Each corner of the machine carries a side guard: an upright post with a long arch on top. Design the horizontal piece that holds a post out from the frame.

Take x outward from the side plate's outer face, and heights from the piece's own axis, which is 290 mm above the ground. The frame's end panel has a flat 4 mm steel ear from x 0 to 94, reaching from 58 mm below the axis to 15 above. The piece lies against the ear's outer face. The post's centreline is at x 166. The post measures 30 mm along x and 40 mm across, and rises from this axis.

At the rear corners a bolted cover ends 17 mm below the axis; stay above it.

At worst, someone leans on the arch right over this post and pushes it with 1,000 N along x, 241 mm above the axis. The place is wet and muddy. We build 1,200 a year.

The push doesn't shear this piece so much as bend it: 1,000 N × 241 mm = 241 N m, the same all along its length. A closed section suits that and also resists twist from the post.

I use 40 × 30 × 1.5 mm box tube in S235, with the 40 mm side matching the post's width. Its section modulus is about 1,870 mm³, so the stress is 129 MPa.

The outer end is mitred at 45 degrees through the point where the two axes cross, at x 166. The joint with the post then closes both tubes at that corner without a cap. The lower edge is 181 mm long and the upper 151.

The inner end is cut square at x 0, so 94 mm of tube lies along the ear for welding. The tube's top is level with the ear's top edge, and its underside clears the corner cover by 2 mm. Two saw cuts make the part, and it is coated with the frame.

A flat plastic end plug for 40 × 30 × 1.5 mm tube closes the inner end. Without it, mud and water get in through a mouth of 37 × 27 mm, and the coat hardly reaches the inside of the 1.5 mm wall. Keep the weld off the end face, where the plug's rim sits, and push the plug in once the frame is coated. At the front, do so before the stop button and key switch are fitted: they stand only 12 and 17 mm from the mouth, too near to get a plug in past them.

The model, in CadQuery:

```python
"""Guard stub."""

import cadquery as cq

PLATE = 4
TUBE_W, TUBE_H, TUBE_WALL, TUBE_R = 40, 30, 1.5, 3  # box tube: width, height, wall and corner radius
FRAME_X = 300
FRAME_OUT = FRAME_X + PLATE
GUARD_X = 470


def box_tube(w, h, length, wall=TUBE_WALL):
    outer = cq.Workplane("YZ").rect(w, h).extrude(length).edges("|X").fillet(TUBE_R)
    inner = (
        cq.Workplane("YZ")
        .rect(w - 2 * wall, h - 2 * wall)
        .extrude(length)
        .edges("|X")
        .fillet(TUBE_R - wall)
    )
    return outer.cut(inner)


def saw_off(body, point, toward):
    """Cuts away all that lies beyond point in that direction."""
    beyond = cq.Workplane(cq.Plane(origin=point, normal=toward)).rect(200, 200).extrude(100)
    return body.cut(beyond)


length = GUARD_X - FRAME_OUT
stub = box_tube(TUBE_W, TUBE_H, length + TUBE_H)  # a plastic plug closes the inner end after coating
stub = saw_off(stub, (length, 0, 0), (1, 0, 1))

result = stub
```
